A suspension arm in a small indoor robot needs an upper end stop. Your part holds the rubber buffer that the arm's nose runs into.

Datum: the buffer's vertical axis, on top of the floor plate. The buffer is 15 mm across and 10 thick, with an M4 × 10 stud pointing up, and its seat must lie 57.2 mm above the plate. The arm is 25 mm wide and comes in from behind. Through its whole swing, its nose reaches up to 19.5 mm ahead of the axis. The plate offers two M5 threads 36 mm ahead of the axis, 15 mm apart. Keep within 20 mm to each side of the axis.

The worst upward push is 180 N, when the drive wheel carries its arm's whole load. Two per robot make 2,000 a year.

The buffer hangs over the arm and the threads lie ahead of it, so the part is a Z: a foot forward, a web, and a flange back over the nose. The web stands 22 mm ahead of the buffer's axis, which leaves 2.5 mm to the nose at its nearest.

At the screw line the push acts on a 36 mm lever. Across the 19 mm of metal beside the two holes, 2.66 mm thick, that is 180 × 36 / 22.4 = 290 MPa if the screw heads give no help. Soft sheet would yield, so the steel is S355.

It is laser-cut, folded twice at an inside radius of 1.5 thicknesses and zinc-plated. The part is 30 mm wide, a little more than the arm. The flange has one 4.5 mm hole for the stud, whose nut goes on from above; the foot's 5.5 mm holes are drilled after folding.

CAD program (CadQuery, mm):

```python
"""Bump bracket. A Z over the arm's nose, for the upper buffer. It stands on z = 0, and y points ahead; the back of its web lies on y = 0, and the buffer's axis at y = -22."""

import cadquery as cq

SIDES = (1, -1)  # right, left
SHEET_12 = 2.66
PLATE_5 = 4.76
BEND_S355 = 1.5
CLEAR = {3: 3.4, 4: 4.5, 5: 5.5, 6: 6.6, 8: 9, 10: 10.5}  # ISO 273 clearance holes
CHASSIS_Z = 61
CHASSIS_TOP = CHASSIS_Z + PLATE_5
BUFFER_Y = -46
BUMP_Z, BUMP_WEB_Y, BUMP_W, BUMP_SCREW_Y, BUMP_PITCH = 123, -68, 30, -82, 15

BUMP_HOLES = [(s * BUMP_PITCH / 2, BUMP_WEB_Y - BUMP_SCREW_Y) for s in SIDES]

t, top, reach = SHEET_12, BUMP_Z - CHASSIS_TOP + SHEET_12, BUMP_WEB_Y - BUFFER_Y
back, front = reach - 9, BUMP_HOLES[0][1] + 8

inner_bends = cq.selectors.NearestToPointSelector((0, 0, top - t)) + cq.selectors.NearestToPointSelector((0, t, t))
outer_bends = cq.selectors.NearestToPointSelector((0, t, top)) + cq.selectors.NearestToPointSelector((0, 0, 0))

bracket = (
    cq.Workplane("YZ")
    .polyline([(back, top), (t, top), (t, t), (front, t), (front, 0), (0, 0), (0, top - t), (back, top - t)])
    .close()
    .extrude(BUMP_W / 2, both=True)
    .edges(inner_bends)
    .fillet(BEND_S355 * t)
    .edges(outer_bends)
    .fillet((BEND_S355 + 1) * t)
    .edges("|Z and (<Y or >Y)")
    .fillet(3)
    .copyWorkplane(cq.Workplane("XY", origin=(0, 0, top)))
    .pushPoints(BUMP_HOLES)
    .hole(CLEAR[5])
    .copyWorkplane(cq.Workplane("XY", origin=(0, 0, top)))
    .pushPoints([(0, reach)])
    .hole(CLEAR[4], 2 * t)
)

result = bracket
```
